- Carries the antennas at the tail of a small quadcopter.
- Datum: the plate's top on the centre line, X forward. The plate ends in a tongue 6.2 mm wide and 2 mm thick, reaching back to X −26, with one M2 thread at X −23.
- Another part's foot ends at X −20.2.
- Two whip antennas stand up side by side, leaning back. Each has a 1.9 mm rod above a ferrule 2.6 mm thick and 9 mm long, and a lead below with a small coaxial plug, which needs an opening of 2.2 x 2.6 mm. They must go in and come out without glue.
- A boom 6.4 mm wide carries a third antenna. Its M1.6 cross screw lies at X −27.4, 2.7 mm above the datum; its flat front face is 2 mm ahead of the screw. It must not swing.
- Knocks: about 0.2 N, ten times the weight of antennas and boom.
- 1,000 craft a year, indoors.

Leaning tubes, latches and a cross hole would need several slides in a mould, which 1,000 a year don't repay. The mount is powder printed in PA12 with the tubes lying, so that the layers run along their latches.

One screw alone would let it turn, so its sides straddle the tongue with 0.15 mm of play each. The screw clamps a 1.6 mm floor.

The tubes lean back 12°, with 2.8 mm bores for the ferrules. The lead's plug is 3.4 mm across its corners and wouldn't pass such a bore, so its 2.2 x 2.6 mm opening runs from each tube's mouth right through the mount.

Nylon doesn't grip by itself, so each tube has a flat latch behind the opening, 9.4 mm long and 0.8 mm thick between two slits. The slits end at its back and just above the body, so that they cut neither the walls beside the boom nor the thin roof of the nut's pocket. The latch bends 1.05 mm at its barb, 8.4 mm from the root, as the plug passes: 1.5 × 0.8 × 1.05 / 8.4² = 1.8% strain, which PA12 bears along its layers. Its barb closes 0.3 mm above the seated ferrule and presses on the rod.

The boom sits in a 6.7 mm slot whose front wall meets its flat face and stops it swinging. The screw head is sunk, and a square pocket holds the nut.

The model, in FreeCAD:

```python
"""Tail mount. Z is measured from the plate's top."""

import math
import FreeCAD as App
import Part
from FreeCAD import Vector

PLATE_Z, PLATE_T = 21, 2
PLATE_TOP = PLATE_Z + PLATE_T
TONGUE_W = 6.2
STACK_PITCH, M2_HOLE = 25.5, 2.2  # 25.5 mm whoop board standard
STACK_REACH = STACK_PITCH / math.sqrt(2)
TAIL_SCREW_X, TAIL_W, TAIL_FLOOR = -23, 14, 1.6
TUBE_ROOT, TUBE_LEAN, TAIL_TUBE_D, TAIL_TUBE_L = (-23.3, 4.5, 26), 12, 4.4, 12
FERRULE_D, FERRULE_L, TUBE_LIP = 2.6, 9, 1.5
LATCH_W, LATCH_L, LATCH_T, LATCH_SLIT, LATCH_GRIP = 1.8, 9.4, 0.8, 0.5, 0.4  # a longer latch's slits would cut into the roof of the nut's pocket
PASSAGE, PASSAGE_BACK = (2.2, 2.6), 1.6  # for the lead's U.FL plug; its back is measured from the tube's axis
LATCH_ROOM = 0.3  # between the seated ferrule and the barb, so that the latch snaps over it
WHIP_D = 1.9
BOOM_BOLT = (-27.4, 25.7)
BOOM_W = 6.4
BOOM_SCREW_SINK = 1.1
BOOM_NUT_SINK = 2.3
BOOM_NUT_W = 3.2
M16 = (1.6, 0.35, 2.9, 0.8, 0.9)
M2 = (2, 0.4, 3.5, 1.3, 1.3)


def outline(corners, upright=False):
    """A closed outline through corners (x, y, radius)."""
    points = [Vector(x, 0, y) if upright else Vector(x, y, 0) for x, y, r in corners]
    bends = []
    for i, p in enumerate(points):
        r = corners[i][2]
        if r == 0:
            bends.append((p, p, p))
            continue
        a = (points[i - 1] - p).normalize()
        b = (points[(i + 1) % len(points)] - p).normalize()
        angle = a.getAngle(b) / 2
        reach = r / math.tan(angle)
        middle = (a + b).normalize() * (r / math.sin(angle) - r)
        bends.append((p + a * reach, p + middle, p + b * reach))
    edges = []
    for i, (start, middle, end) in enumerate(bends):
        if corners[i][2] > 0:
            edges.append(Part.Arc(start, middle, end).toShape())
        edges.append(Part.LineSegment(end, bends[(i + 1) % len(bends)][0]).toShape())
    return Part.Face(Part.Wire(edges))


def other_side(corners):
    return [(x, -y, r) for x, y, r in reversed(corners)]


def tube_place(side):
    x, y, z = TUBE_ROOT
    return App.Placement(Vector(x, side * y, z - PLATE_TOP), App.Rotation(Vector(0, 1, 0), -TUBE_LEAN))


front, rear, half = -STACK_REACH - 2.3, BOOM_BOLT[0] - 2.6, TAIL_W / 2
bolt = (BOOM_BOLT[0], BOOM_BOLT[1] - PLATE_TOP)
plan = [(front, half - 2.2, 0.8), (front - 2.6, half, 1.5), (rear, half, 1)]
bore, seat, tip = FERRULE_D / 2 + 0.1, TAIL_TUBE_L - TUBE_LIP + LATCH_ROOM, WHIP_D / 2 - LATCH_GRIP

barb = outline([(-PASSAGE_BACK - 0.1, seat, 0), (-tip, seat, 0), (-tip, seat + 0.2, 0), (-PASSAGE_BACK - 0.1, TAIL_TUBE_L, 0)], upright=True)
barb = barb.translated(Vector(0, -LATCH_W / 2, 0)).extrude(Vector(0, LATCH_W, 0))

side_view = outline([(front, -3.2, 1), (front, 4.4, 1), (-26.4, 4.8, 2), (-28, 7.6, 0.8), (rear, 7, 0.8), (rear, 0.6, 2), (-25.6, -3.2, 2)], upright=True)
mount = side_view.translated(Vector(0, -half, 0)).extrude(Vector(0, TAIL_W, 0))
top_view = outline(plan + other_side(plan))
mount = mount.common(top_view.translated(Vector(0, 0, -10)).extrude(Vector(0, 0, 20))).removeSplitter()
mount = mount.cut(Part.makeBox(80, TONGUE_W + 0.3, 5, Vector(-40, -(TONGUE_W + 0.3) / 2, -5)))  # straddles the plate's tongue
mount = mount.cut(Part.makeBox(10, BOOM_W + 0.3, 8, Vector(bolt[0] + 2 - 10, -(BOOM_W + 0.3) / 2, 0)))

back = PASSAGE_BACK + LATCH_T
tube = Part.makeCylinder(TAIL_TUBE_D / 2, TAIL_TUBE_L)
tube = tube.fuse(Part.makeBox(back, LATCH_W, TAIL_TUBE_L, Vector(-back, -LATCH_W / 2, 0))).removeSplitter()  # gives the latch its flat back
hollows = [
    Part.makeBox(PASSAGE[0], PASSAGE[1], 2 * TAIL_TUBE_L, Vector(-PASSAGE_BACK, -PASSAGE[1] / 2, -TAIL_TUBE_L)),  # passes the lead's U.FL plug, from the mouth down
    Part.makeCylinder(bore, FERRULE_L + TUBE_LIP, Vector(0, 0, TAIL_TUBE_L - FERRULE_L - TUBE_LIP)),
]
for y in (-LATCH_W / 2 - LATCH_SLIT, LATCH_W / 2):  # a latch that keeps the ferrule in and presses on the whip, since nylon doesn't grip as TPU does
    hollows.append(Part.makeBox(back, LATCH_SLIT, LATCH_L, Vector(-back, y, TAIL_TUBE_L - LATCH_L)))
for side in (1, -1):
    place = tube_place(side).toMatrix()
    mount = mount.fuse(tube.transformed(place)).removeSplitter()
    for hollow in hollows:
        mount = mount.cut(hollow.transformed(place))
    mount = mount.fuse(barb.transformed(place)).removeSplitter()

mount = mount.cut(Part.makeCylinder(M2_HOLE / 2, 6, Vector(TAIL_SCREW_X, 0, 0)))
mount = mount.cut(Part.makeCylinder(M2[2] / 2 + 0.15, 6 - TAIL_FLOOR, Vector(TAIL_SCREW_X, 0, TAIL_FLOOR)))
bolt_head = Vector(bolt[0], -half, bolt[1])
mount = mount.cut(Part.makeCylinder(M16[0] / 2 + 0.1, TAIL_W, bolt_head, Vector(0, 1, 0)))
mount = mount.cut(Part.makeCylinder(M16[2] / 2 + 0.15, BOOM_SCREW_SINK, bolt_head, Vector(0, 1, 0)))
nut = BOOM_NUT_W + 0.2
mount = mount.cut(Part.makeBox(nut, BOOM_NUT_SINK, nut, Vector(bolt[0] - nut / 2, half - BOOM_NUT_SINK, bolt[1] - nut / 2)))  # pocket of the square nut

result = mount.removeSplitter()
Part.show(result)
```
